This is the skirt of a suction-driven pool cleaner: it lies on the vinyl floor, lets suction hold the cleaner down with 20 to 35 N, and must still let water creep in along the floor. Heights are from the floor. It spins freely on a ring 108.5 mm across, between a shelf at 16.3 mm (122 to 129 mm across) and a flange at 21.5 mm, 134 mm across. Inside it, a foot pad 136 mm across takes the water in by six channels of 24 x 7.5 mm, which the disc mustn't throttle, even when sucked down. It may be up to 500 mm across, works in chlorinated water, sand and sun, and 40,000 are needed a year.

The disc has to follow the floor, yet never seal it. Soft TPU does the first, and spares the liner.

The hole is 110 mm, which leaves 1.5 mm of play on the ring. The hub round it is 4 mm thick in a 5.2 mm gap, so it spins with sand about and has material to wear. Outside the hub the sheet thins from 2.6 to 1.4 mm at the rim, 420 mm across.

Water enters by 120 hollow folds with 1.1 mm walls. At the rim each is 1.2 to 2.8 mm wide and about 8 mm high, some 2,000 mm² in all against the channels' 1,080. They open downward and flare by 5°, so an injection mould forms them with a straight pull.

Suction would press the smooth centre flat. Twenty ribs, which thin downward from 1.8 to 1.3 mm, end 2.5 mm above the floor and touch first, which keeps about 6 mm open at the roots of the pleats.

The model, in build123d:

```python
"""Pleated disc."""

import functools
import math
from build123d import *

DRAFT = 0.7
DISC_D, DISC_HOLE_D, HUB_D, HUB_Z, HUB_T = 420, 110, 142, 16.5, 4
PLEAT_BAND_R, PLEAT_ROOT_R, PLEAT_ROOT_Z, DISC_FLAT_R = 121, 125, 10.5, 202
DISC_T, SKIRT_SHEET = 2.4, 1.4
PLEATS, PLEAT_W, PLEAT_WALL, PLEAT_DRAFT = 120, 3.4, 1.1, 5
PLEAT_CREST, PLEAT_RIM_Z, PLEAT_BEND_R = (142, 17), 9.5, 45
DISC_RIBS, DISC_RIB_R, DISC_RIB_T, DISC_RIB_Z = 20, (78, 110, 116, 119), 1.8, 2.5   # under the smooth centre, which suction draws down onto them


def tan(degrees):
    return math.tan(math.radians(degrees))


def box_corners(x0, x1, y0, y1):
    return [(x0, y0), (x1, y0), (x1, y1), (x0, y1)]


def outline(points, plane=Plane.XY):
    """A face on the plane, bounded by straight lines."""
    with BuildSketch(plane) as sketch:
        with BuildLine():
            Polyline(points, close=True)
        make_face()
    return sketch.sketch


def drafted(face, way, depth, taper=DRAFT):
    """A face extruded that way, its sides leaning in by the taper."""
    with BuildPart() as solid:
        extrude(face, depth, dir=way)
        if taper:
            draft([f for f in faces() if abs(f.normal_at().dot(Vector(way))) < 0.01], Plane(face.face().center(), z_dir=way), taper)
    return solid.part


def turned(points):
    """A body of revolution about z from its (r, z) corners."""
    with BuildPart() as ring:
        revolve(outline(points, Plane.XZ), Axis.Z)
    return ring.part


def sheet_z(r):
    """Height of the disc's upper face between the pleats."""
    return SKIRT_SHEET + (PLEAT_ROOT_Z - SKIRT_SHEET) * max(DISC_FLAT_R - r, 0) / (DISC_FLAT_R - PLEAT_ROOT_R)


def pleat(inset):
    """One pleat along +x: its outside, or the fold under it."""
    half, depth = PLEAT_W / 2 - inset, 14
    flare, rim = depth * tan(PLEAT_DRAFT), DISC_D / 2
    with BuildLine() as crest:
        root, top, end = Vector(PLEAT_ROOT_R, 0, PLEAT_ROOT_Z), Vector(PLEAT_CREST[0], 0, PLEAT_CREST[1]), Vector(rim, 0, PLEAT_RIM_Z)
        FilletPolyline(root + (root - top).normalized() * 4, top, end + (end - top).normalized() * 4, radius=PLEAT_BEND_R)
    path = Wire(crest.line.edges())
    start = min((0, 1), key=lambda t: (path @ t).X)
    with BuildPart() as fold:
        with BuildSketch(Plane(origin=path @ start, x_dir=(0, 1, 0), z_dir=(path % start) * (1 - 2 * start))):
            add(outline([(-half, -inset), (-half - flare, -depth), (half + flare, -depth), (half, -inset)]))
            if not inset:
                fillet(vertices().group_by(Axis.Y)[-1], PLEAT_WALL)
        sweep(path=path)
    return fold.part


def disc_faces():
    """The (r, z) corners of the disc's upper and lower face, from the hole to the rim."""
    hole, hub, top = DISC_HOLE_D / 2, HUB_D / 2, HUB_Z + HUB_T
    upper = [(hole, top), (hub - 1, top), (hub, top - 1.4), (PLEAT_BAND_R, PLEAT_ROOT_Z + 0.5), (PLEAT_ROOT_R, PLEAT_ROOT_Z), (DISC_FLAT_R, SKIRT_SHEET), (DISC_D / 2, SKIRT_SHEET)]
    lower = [(hole + 0.1, HUB_Z + 0.6), (hole + 0.7, HUB_Z), (hub, HUB_Z), (PLEAT_BAND_R, PLEAT_ROOT_Z + 0.5 - DISC_T), (PLEAT_CREST[0], sheet_z(PLEAT_CREST[0]) - SKIRT_SHEET), (DISC_FLAT_R, 0), (DISC_D / 2, 0)]
    return upper, lower


def sector(points):
    """One pleat's share of a body of revolution, about +x."""
    with BuildPart() as wedge:
        revolve(outline(points, Plane.XZ.rotated((0, 0, -180 / PLEATS))), Axis.Z, 360 / PLEATS)
    return wedge.part


def all_round(one, centre):
    """One sector patterned round a plain centre, as one solid: the faces where they meet drop out."""
    at_centre = lambda face: all(abs(math.hypot(v.X, v.Y) - PLEAT_BAND_R) < 0.001 for v in face.vertices()) and face.geom_type == GeomType.CYLINDER
    at_side = lambda face: abs(abs(math.degrees(math.atan2(face.center().Y, face.center().X))) - 180 / PLEATS) < 0.001
    skin = [face for face in one.faces() if not at_centre(face) and not at_side(face)]
    faces = [Rot(Z=k * 360 / PLEATS) * face for k in range(PLEATS) for face in skin]
    return Solid(Shell(faces + [face for face in centre.faces() if not at_centre(face)]))


@functools.cache
def pleat_sectors():
    """One sector of the pleated band, and of the room under it."""
    upper, lower = disc_faces()
    rim, floor = DISC_D / 2, -10
    bounds = sector([(PLEAT_BAND_R, floor), (rim, floor), (rim, SKIRT_SHEET), (rim - 20 * tan(1), 20), (PLEAT_BAND_R, 20)])
    with BuildPart() as under:
        add(sector([(PLEAT_BAND_R, floor), *lower[3:], (rim, floor)]))
        add(pleat(PLEAT_WALL))
        add(bounds, mode=Mode.INTERSECT)
    with BuildPart() as band:
        add(sector([(PLEAT_BAND_R, floor), *upper[3:], (rim, floor)]))
        add(pleat(0))
        add(bounds, mode=Mode.INTERSECT)
        add(under.part, mode=Mode.SUBTRACT)
    return band.part, under.part


@functools.cache
def disc_ribs():
    """Ribs that keep the smooth centre 6 mm off the floor, so that water and dirt reach the foot at any suction"""
    root, toe, heel, end = DISC_RIB_R
    under = lambda r: HUB_Z + (PLEAT_ROOT_Z + 0.5 - DISC_T - HUB_Z) * (r - HUB_D / 2) / (PLEAT_BAND_R - HUB_D / 2)
    with BuildPart() as rib:
        with BuildSketch(Plane.XZ):
            add(outline([(root, under(root) + 0.5), (toe, DISC_RIB_Z), (heel, DISC_RIB_Z), (end, under(end) + 0.5)]))
        extrude(amount=DISC_RIB_T, both=True)
        add(drafted(outline(box_corners(root - 1, end + 1, -DISC_RIB_T / 2, DISC_RIB_T / 2), Plane.XY.offset(HUB_Z)), (0, 0, -1), HUB_Z, 1), mode=Mode.INTERSECT)
    return [place * rib.part for place in PolarLocations(0, DISC_RIBS)]


upper, lower = disc_faces()
with BuildPart() as centre:
    add(turned(upper[:4] + lower[3::-1]))
    add(disc_ribs())
with BuildPart() as disc:
    add(all_round(pleat_sectors()[0], centre.part), clean=False)

result = disc.part
```
